- Keeps a 5 kg battery from sliding sideways in a rover. There is one stop on each side, and one of them is taken off whenever the battery is changed.
- The battery stands on the floor, 166 wide (the way it could slide), 175 long and 125 high.
- Two frame members, 20 × 20, lie on the floor across its ends. Their middles are 100 mm either side of the battery's middle, and their top slots take M5 nuts anywhere along them.
- Two straps run over the battery from member to member and hold it down. They stay on when it is changed.
- Worst load: the rover lying on its side, 50 N.
- Leave 0.5 mm beside the battery.
- Dry, inside the body. 10 a year.

The frame members already pass both ends of the battery, so a bar across their tops can fence it in. Sawn aluminium angle, 15 × 15 × 2, does this with two holes and no other work.

One leg lies on the members. The other stands against the battery's side, from 20 to 35 mm above the floor. The length of 220 covers both members to their far edges. The 5.5 mm holes are 200 apart and 9 mm from the angle's back, which leaves room for the screw heads beside the upright leg.

With 50 N spread along it, the bar bends by 50 × 200 / 8 = 1,250 N mm. Its section modulus is about 110 mm³, so the stress is 11 MPa. The battery's middle is 62.5 mm above the floor and the bar ends at 35, so by itself the bar would let the battery tip over it. The straps across the top prevent that.

Two screws free it, and the battery then slides out between the members.

The model, in CadQuery:

```python
"""Battery stop. Its length lies along z, and y points up from the top of the frame members. The face toward the battery is x = 0."""

import cadquery as cq

PROFILE = 20
LOW_Y = (-314, -150, 50, 140)
CLEARANCE = {3: 3.4, 4: 4.5, 5: 5.5, 6: 6.6, 8: 9}
SMALL_ANGLE = 15
ANGLE_T = 2
SIDES = (1, -1)

STRAP_HOLE = (LOW_Y[2] - LOW_Y[1]) / 2
STRAP_END = STRAP_HOLE + PROFILE / 2
BATTERY_STOP_HOLE = 9


def angle_bar(leg, length):
    return (
        cq.Workplane("XY")
        .polyline([(0, 0), (leg, 0), (leg, ANGLE_T), (ANGLE_T, ANGLE_T), (ANGLE_T, leg), (0, leg)])
        .close()
        .extrude(length / 2, both=True)
    )


BATTERY_STOP_HOLES = [(BATTERY_STOP_HOLE, s * STRAP_HOLE) for s in SIDES]


def make_battery_stop():
    holes = (
        cq.Workplane("XZ")
        .pushPoints(BATTERY_STOP_HOLES)
        .circle(CLEARANCE[5] / 2)
        .extrude(-ANGLE_T)
    )
    return angle_bar(SMALL_ANGLE, 2 * STRAP_END).cut(holes)


result = make_battery_stop()
```
